The front wall of a humanoid's trunk, from waist to shoulders. A similar wall stands 111 mm behind it. Heights z are from the waist drive's output, x from the middle toward the robot's left. The pelvis turns under the wall, with its top at z -1.

Screwed to its inside, M4 unless stated:
- Base: x ±22, ±60, z 6. Battery tray: the same x, z 194.
- Braces, M5: x ±74, z 300 and 480.
- Shoulder plates: x ±186, z 402 and 484. Shoulder beam: x ±44, ±116, z 502.
- Computer, M3: x ±43, z 389 and 463. Brake resistor, M3, with its threads in this wall: (-19.85, 286.7) and (19.85, 265.3).

On its outside, guards whose screws need threads here:
- x ±48, z 36; ±62, z 174; ±108, z 240; ±156, z 478.

Loads: two level arms with 3 kg each bend the trunk forward with 59 N m. Low weight matters.

Ten a year.

Everything lies in one plane, so this is a flat sheet: 3 mm 6061, laser-cut, then drilled and tapped in a jig. Three millimetres is also the least that gives the guards' M4 screws about four turns of thread.

The outline follows the neighbours. It is 140 mm wide at the waist, as narrow as the base allows, and spreads to 382 mm at the shoulders. The lower edge, at z -0.5, clears the turning pelvis by 0.5 mm, of which the play in the screw holes can take 0.25 mm.

The arms' 59 N m becomes a push of 59 / 0.111 = 530 N down this wall. The narrowest place is beside the belly window, with two strips 31 mm wide and a 4 mm screw hole in each: 530 / 162 = 3.3 MPa. Buckling counts for more. Over the window's 158 mm a strip holds about 1.9 kN, so the pair has some seven times the load.

That leaves metal to spare, and windows take it out wherever no screw needs it. What remains is a lattice of strips along the rows of screws. All window corners are rounded, 8 mm in radius.

The part in CadQuery (millimetres):

```python
"""Trunk front plate. Here z counts from the hip axis, 126 below the waist drive's output, and the front faces -y.
The skids, cable clips, power board and back guard belong to the rear wall."""

import cadquery as cq

WAIST_Z = 126  # output face of the waist drive over the hip axis
SHOULDER_Z = 574
SHOULDER_PITCH_X = 191
CLEARANCE = {3: 3.4, 4: 4.5, 5: 5.5}
PLATE = 8
NOSE_Z = -1
MOUNT_Z = NOSE_Z - PLATE


def window(corners, radius=6):
    """A piece as thick as the plate, in its place, with rounded corners."""
    return plane.polyline(corners).close().extrude(TRUNK_PLATE).edges("|Y").fillet(radius)


def box_corners(u0, v0, u1, v1):
    return [(u0, v0), (u1, v0), (u1, v1), (u0, v1)]


def both_ways(half):
    """An outline that is symmetric about u = 0, from its right half, bottom to top."""
    return half + [(-u, v) for u, v in reversed(half)]


def bore(places, diameter):
    """Holes through the plate."""
    return plane.pushPoints(places).circle(diameter / 2).extrude(TRUNK_PLATE)


def trunk_screws(points):
    return [(s * x, z) for x, z in points for s in (-1, 1)]


TRUNK_Y, TRUNK_PLATE = 54, 3
TRAY_Z = 316
BEAM_Z, BEAM_X = 624, 191
SHOULDER_PLATE_X = SHOULDER_PITCH_X + MOUNT_Z
TRUNK_OUTLINE = [(70, WAIST_Z - 0.5), (82, 270), (BEAM_X, 496), (BEAM_X, BEAM_Z + PLATE + 0.5)]
COMPUTER_Z = 552
BRACE_X = 70
BRACE_NODES = range(336, 607, 90)
SKID_X = BRACE_X + PLATE / 2
RESISTOR_Z = 402
RESISTOR_HOLES = [(-19.85, -10.7), (19.85, 10.7)]  # seen from behind, with y down

BASE_SCREWS = trunk_screws([(22, WAIST_Z + 6), (60, WAIST_Z + 6)])
TRAY_SCREWS = trunk_screws([(22, TRAY_Z + PLATE / 2), (60, TRAY_Z + PLATE / 2)])
BRACE_SCREWS = trunk_screws([(SKID_X, z) for z in BRACE_NODES[1::2]])
SIDE_SCREWS = trunk_screws([(SHOULDER_PLATE_X + PLATE / 2, z) for z in (SHOULDER_Z - 46, SHOULDER_Z + 36)])
BEAM_SCREWS = trunk_screws([(44, BEAM_Z + PLATE / 2), (116, BEAM_Z + PLATE / 2)])
CHEST_SCREWS = trunk_screws([(108, 366), (156, 604)])
BELLY_SCREWS = trunk_screws([(48, 162)])
BELLY_TOP_SCREWS = trunk_screws([(62, 300)])
COMPUTER_SCREWS = [(x, COMPUTER_Z + z) for x in (-43, 43) for z in (-37, 37)]
RESISTOR_SCREWS = [(x, RESISTOR_Z - y) for x, y in RESISTOR_HOLES]

plane = cq.Workplane("XZ", origin=(0, -TRUNK_Y, 0))  # x across and z up
windows = [both_ways([(40, 148), (54, 306)]), both_ways([(62, 330), (62, 384)]), both_ways([(62, 420), (62, 490)]), both_ways([(32, 500), (32, 596)])]
sides = [box_corners(50, 524, 67, 596), [(84, 384), (109, 384), (168, 504), (84, 504)], [(84, 520), (174, 520), (174, 590), (140, 590), (140, 616), (84, 616)]]

plate = window(both_ways(TRUNK_OUTLINE), 4)
for corners in windows + sides + [[(-x, z) for x, z in corners] for corners in sides]:
    plate = plate.cut(window(corners, 8))

plate = (
    plate
    .cut(bore(BASE_SCREWS + TRAY_SCREWS + SIDE_SCREWS + BEAM_SCREWS, CLEARANCE[4]))
    .cut(bore(BRACE_SCREWS, CLEARANCE[5]))
    .cut(bore(CHEST_SCREWS + BELLY_SCREWS + BELLY_TOP_SCREWS, 4))  # tapped M4
    .cut(bore(COMPUTER_SCREWS, CLEARANCE[3]))
    .cut(bore(RESISTOR_SCREWS, 3))  # tapped M3
)

result = plate
```
